Four spacers hold the roof of a quadcopter exactly 20 mm above its rear deck, which makes 6,000 a year. From each end an M3 screw enters by up to 6 mm, and soft sleeves of neighbouring pieces, shaped to suit the spacer, push over its outside; a video unit beside it leaves room for 9 mm across at most, sleeves included. Between them the spacers carry a strapped-on battery that presses with 20 N at full thrust, and in crashes they are knocked sideways.

A round spacer threaded at both ends is bar work: turned from 6061-T6, tapped and anodised.

The outside is 5 mm, which leaves 1 mm of wall round an M3 thread and 2 mm a side for the sleeves. A 2.5 mm tapping hole runs right through, so chips can fall out, and each end is threaded 7.5 mm deep for screws that enter up to 6.

Between the threaded ends the post is waisted to 4.4 mm, where the bore is only 2.5 and the wall stays at 0.95. The taper down to it runs over the last 0.8 mm of each thread, beyond the screw's tip, and thins the wall there to 0.7. That is the weakest section, with 8.1 mm², and even the battery's whole 20 N on one post makes only 2.5 MPa. Both ends have a 0.3 mm chamfer, which also leads the soft sleeves on.

The model, in CadQuery:

```python
"""Short post."""

import cadquery as cq

BAY_H = 20
M3 = 3
M3_CORE = 2.5
EDGE = 0.3
POST_D = 5
POST_WAIST = 4.4
POST_COLLAR = 7.5
POST_STEP = 0.8


def post(length):
    r, waist, step = POST_D / 2, POST_WAIST / 2, POST_STEP
    return (
        cq.Workplane("XZ")
        .polyline([
            (0, 0),
            (r, 0),
            (r, POST_COLLAR - step),
            (waist, POST_COLLAR),
            (waist, length - POST_COLLAR),
            (r, length - POST_COLLAR + step),
            (r, length),
            (0, length),
        ])
        .close()
        .revolve(360, (0, 0), (0, 1))
        .faces("<Z or >Z").edges().chamfer(EDGE)
        .faces(">Z").workplane().hole(M3_CORE)
        # M3 at both ends
        .faces(">Z").workplane().hole(M3, POST_COLLAR)
        .faces("<Z").workplane().hole(M3, POST_COLLAR)
    )


result = post(BAY_H)
```
